- Sits in a drone's battery between two pouch cells and a circuit board, and keeps them apart.
- Datum: the cells' front faces, y forward from there; x sideways and z up from the pack's middle; mm.
- The board's back is at y 3.1. It is 34 wide, 14.5 high and 0.8 thick, and gets pushed toward the cells when the battery is plugged in. Its socket is glued into the case's closed end.
- The battery case's closed end is at y 7.2. Inside, the case is 37.3 × 16.9 there, with 1.5 corners, and a 0.6 radius where its walls meet the end.
- Four cell tabs, 1.4 thick, pass forward to the board at (±14.4, ±4.3).
- The cells weigh 62 g together; in a bad landing they press forward with 1.8 N. As little of that as possible should go through the board.
- The holder must insulate.
- 500,000 a year.

Two forces meet here, the cells pressing forward and the board pressing back, and each needs its own path. An insulating moulding in PC-ABS can give the first, and a reserve for the second.

A wall 1.1 mm thick lies against the cells and nearly fills the case, with less than 0.2 mm of play at its sides. From its ends two cheeks, 12 mm high and 1.25 thick, run forward past the board's edges and stand on the case's closed end. They are there to take the cells' load past the board. Left square, their outer edges would end 0.4 mm from the case's walls and run 0.03 mm into the radius there, so these edges have a 0.4 mm chamfer.

Two short posts, 2 mm across, reach from the wall toward the back of the board near its ends. They are there to catch it if the plug pushes it back, and leave the space between them free for parts.

Posts that touched the board would spoil the cheeks' work, for they stand only 2.7 mm inside the cheeks. Under 1.8 N, spread evenly, the wall bows forward by 0.06 mm there; the board is too stiff to let it, so nearly all of the load would go through the posts and the board. The posts are therefore 1.8 mm long and end 0.2 mm short of the board, which leaves 0.14 mm under that load. The gap is kept free of glue, and a jig holds the board at y 3.1 while the tabs are soldered to it, or the gap would be lost. After that the tabs and the socket's glue hold the board. This glue also takes the plug's push; the posts catch the board only if it gives by 0.2 mm.

The cheeks then carry all that presses on the wall. But the tabs run straight from the cells to the board, and can still pass some of the load into it. How much is open, and must be measured on a sample battery.

The tabs pass through 3 mm holes, twice their own thickness, so they needn't be exactly placed. The wall's top edge is cut 0.5 mm low, so that the mark left by the mould's gate stays clear of the case.

The model, in CadQuery:

```python
"""Cell holder. It keeps the cells off the gauge board: a wall with a hole for each tab, two posts that catch the board if its socket's glue gives, and two cheeks that stand on the end of the sleeve, the battery's case.

Here y runs backward, from the board to the cells, whose front faces are at y = 6.1; the pack's middle is at z = 24.7.
"""

import math
import cadquery as cq

GATE_ROOM = 0.5  # for the vestige of a gate
PACK_FRONT, PACK_END, PACK_Z, PACK_H, PACK_W, PACK_DRAFT, PACK_WALL = -2, 78, 24.7, 20.2, 40.6, 0.55, 0.9
CELL = (35.4, 69, 7.3)
END_PAD = (32, 13, 2)
HOLDER_T = 1.1
POST_GAP = 0.2  # between the posts and the board, to keep the cells' load out of it; no glue here
CHEEK_CHAMFER = 0.4  # clears the radius at the sleeve's closed end
THIN_BOARD = 0.8
GAUGE_Y = 2.2
CELL_TABS, HOLDER_POST = [(-14.4, 4.3), (14.4, 4.3), (14.4, -4.3), (-14.4, -4.3)], 15  # on the gauge board: plus and minus of the upper cell, then of the lower


def tan(degrees):
    return math.tan(math.radians(degrees))


PACK_REAR = PACK_END - PACK_WALL
CELL_REAR = PACK_REAR - END_PAD[2]
CELL_FRONT = CELL_REAR - CELL[1]

wall, end = CELL_FRONT - HOLDER_T, PACK_FRONT + PACK_WALL
inset = PACK_WALL + (PACK_REAR - end) * tan(PACK_DRAFT) + 0.1
x, top = PACK_W / 2 - inset, PACK_Z + PACK_H / 2 - inset
narrowing = (wall - end) * tan(1)
corner = x - 0.2 - narrowing  # the outer edge of a cheek's drafted end

holder = (
    cq.Workplane("XZ", origin=(0, CELL_FRONT, PACK_Z))
    .rect(2 * x, 2 * (top - PACK_Z))
    .extrude(HOLDER_T)
    .edges("|Y")
    .fillet(3.2 - inset)
)

# room for the gate's vestige
gate = (
    cq.Workplane("XZ", origin=(0, CELL_FRONT, top - GATE_ROOM / 2))
    .rect(2 * x, GATE_ROOM)
    .extrude(HOLDER_T)
)
holder = holder.cut(gate)

cheek = (
    cq.Workplane("XZ", origin=(x - (1.45 + 0.2) / 2, wall, PACK_Z))
    .rect(1.25, 12)
    .workplane(offset=wall - end)
    .rect(1.25 - 2 * narrowing, 12 - 2 * narrowing)
    .loft(ruled=True)
)
chamfer = (
    cq.Workplane("XY", origin=(0, 0, PACK_Z - 7))
    .polyline([
        (corner - CHEEK_CHAMFER - 1, end - 1),
        (corner + 1, end - 1),
        (corner + 1, end + CHEEK_CHAMFER + 1),
    ])
    .close()
    .extrude(14)
)
cheek = cheek.cut(chamfer)
holder = holder.union(cheek).union(cheek.mirror("YZ"))

post_length = wall - (GAUGE_Y + THIN_BOARD + POST_GAP)
for u in (-HOLDER_POST, HOLDER_POST):
    post = cq.Solid.makeCone(
        1, 1 - post_length * tan(2), post_length, cq.Vector(u, wall, PACK_Z), cq.Vector(0, -1, 0)
    )
    holder = holder.union(cq.Workplane(obj=post))

tab_holes = (
    cq.Workplane("XZ", origin=(0, CELL_FRONT, PACK_Z))
    .pushPoints(CELL_TABS)
    .circle(3 / 2)
    .extrude(HOLDER_T)
)
result = holder.cut(tab_holes)
```
